Three idler cranks carry the platform of a tube shaker and stop it from spinning while a motor drives it round a 3 mm circle. At 2,000 machines a year that makes 6,000 cranks.

- Each joins two ball bearings with parallel axes 1.5 mm apart. Both have an 8 mm bore, 22 mm outside diameter and 7 mm width; their inner rings are 12.5 mm across.
- With z = 0 on the fixed plate, the lower bearing fills z = −7 to 0 and the platform's fills z = 12 to 19.
- Between z = 1 and 11, a radius of 9 mm round the lower axis is free.
- At 1,500 rpm springs and shaking press each one down with 7 to 79 N. A hand on the platform adds up to 150 N.
- A push on a corner of the platform can pull one crank upward; its bearings must stay on.
- Allow for 60 N sideways on one crank.
- Anything tightened on it has to be tightened while it is free to turn.

Two parallel journals 1.5 mm apart make the crank, and both are turned: first the lower journal and web, then the upper journal in jaws bored off centre by the throw. Free-cutting steel suits this, with 6,000 a year to turn.

The journals are 7.99 mm for the 8 mm bores. Each starts at an 11 mm shoulder, 1 mm high, which touches only the inner ring and keeps the 15 mm web off the outer one. At 6.8 mm they are 0.2 mm shorter than the bearing, so a washer clamps the ring and not the journal's end. An M4 thread 8 mm deep in each end takes the screw that holds the bearing on when the platform lifts.

A 3 mm cross hole takes a bar that holds the crank while these screws are turned. It misses the tapping drills by 1.1 mm.

With 60 N at the upper bearing, the lower journal's root sees 60 × 15.5 / 47 = 20 MPa, which is low for steel.

The model, in CadQuery:

```python
"""Crank."""

from math import radians, tan
import cadquery as cq

THROW = 1.5
SHOULDER_D = 11
JOURNAL = 7.99
WEB_D, WEB_H, JOURNAL_L, LEAD_IN, PIN_TAP, TOMMY_D = 15, 12, 6.8, 0.8, 8, 3
TAP_DRILL = {3: 2.5, 4: 3.3, 5: 4.2, 6: 5}


def tapped(m, depth, point=140):
    """Blind threads, drilled 0.4 diameters deeper."""
    drill_r = TAP_DRILL[m] / 2
    drill_depth = depth + 0.4 * m
    tip = drill_depth + drill_r / tan(radians(point / 2))
    return (
        cq.Workplane("XZ")
        .polyline([
            (0, 0),
            (m / 2, 0),
            (m / 2, -depth),
            (drill_r, -depth),
            (drill_r, -drill_depth),
            (0, -tip),
        ])
        .close()
        .revolve(360, (0, 0), (0, 1))
    )


# A shoulder for the inner ring, and the seat of a 608 bearing, at each end of the web
crank = (
    cq.Workplane("XY", origin=(0, 0, -JOURNAL_L))
    .circle(JOURNAL / 2).extrude(JOURNAL_L)
    .edges("<Z").chamfer(LEAD_IN)
    .faces(">Z").workplane().circle(SHOULDER_D / 2).extrude(1)
    .faces(">Z").workplane().circle(WEB_D / 2).extrude(WEB_H - 2)
    .faces(">Z").workplane().center(0, THROW).circle(SHOULDER_D / 2).extrude(1)
    .faces(">Z").workplane().circle(JOURNAL / 2).extrude(JOURNAL_L)
    .edges(">Z").chamfer(LEAD_IN)
)

pin_tap = tapped(4, PIN_TAP)
crank = (
    crank
    .cut(pin_tap.rotate((0, 0, 0), (1, 0, 0), 180).translate((0, 0, -JOURNAL_L)))
    .cut(pin_tap.translate((0, THROW, WEB_H + JOURNAL_L)))
)

# a bar holds it while its screws are turned
tommy = cq.Workplane("YZ", origin=(0, 0, WEB_H / 2)).circle(TOMMY_D / 2).extrude(WEB_D, both=True)

result = crank.cut(tommy)
```
